At the top of a transformer's 400 V bushing, a rubber ring seals the gap between the copper stem and the porcelain insulator. Design the cap that squeezes this ring, keeps rain off it and insulates the stem above it.

Take the insulator's flat top, 42 mm across, as datum. The stem is 20 mm thick and stands upright through everything. The ring is 34 mm outside, 20 mm inside and 6 mm high, and is to be squeezed to 5 mm. A washer 37 mm across lies on the cap, 28 mm above the datum, and a nut on the stem presses it down. That force must go through the rubber and not from one brittle part to another.

The place is outdoors, in sun and frost, and the stem may reach about 100 °C. 1800 a year, three on each transformer.

Porcelain insulates, stands sun and heat, and does not creep under the nut, so the ring stays squeezed. The cap is round all over, so it is turned before firing, then glazed.

It is 27 mm high and hangs 1 mm above the insulator, so only the rubber carries the force. The recess is 4 mm deep; with the 1 mm gap that gives the ring its 5 mm.

The recess widens from 34 mm at its floor to 39 mm at its mouth. Squeezed rubber needs somewhere to go: the ring holds 3560 mm³, while a straight 34 mm recess and the gap below it would offer only 2970. The cone makes the room, and pushes the rubber in against the stem and down on the insulator.

The outside is 46 mm, 2 mm past the insulator's top all round, so drips fall clear of the joint. A 3 mm radius on the upper edge leaves a flat of 40 mm for the 37 mm washer. The 21.5 mm bore gives the stem 0.75 mm of play all round.

The part in CadQuery (millimetres):

```python
"""LV cap. Its underside is at z = 0, 1 mm above the insulator's flat top; top and cap_z are heights above the transformer's cover."""

import cadquery as cq

SEAL_SET = 5
CAP_GAP, CAP_PLAY, CAP_CONE, PORCELAIN_R = 1, 1.5, 2.5, 1.5
LV = dict(m=20, top=54, cap_d=46, cap_z=82, cap_r=3, seal_d=34)  # bushing 1/630


def stem_cap(outer, height, m, seal, lower_edge, upper_edge):
    """A porcelain cap whose cone presses the seal against stem and insulator."""
    bore, deep = (m + CAP_PLAY) / 2, SEAL_SET - CAP_GAP
    cavity = (
        cq.Workplane("XZ")
        .polyline([(0, 0), (seal / 2 + CAP_CONE, 0), (seal / 2, deep), (bore, deep), (bore, height), (0, height)])
        .close()
        .revolve(360, (0, 0, 0), (0, 1, 0))
    )
    return (
        cq.Workplane("XY")
        .circle(outer / 2)
        .extrude(height)
        .edges("<Z").fillet(lower_edge)
        .edges(">Z").fillet(upper_edge)
        .cut(cavity)
    )


result = stem_cap(LV["cap_d"], LV["cap_z"] - LV["top"] - CAP_GAP, LV["m"], LV["seal_d"], PORCELAIN_R, LV["cap_r"])
```
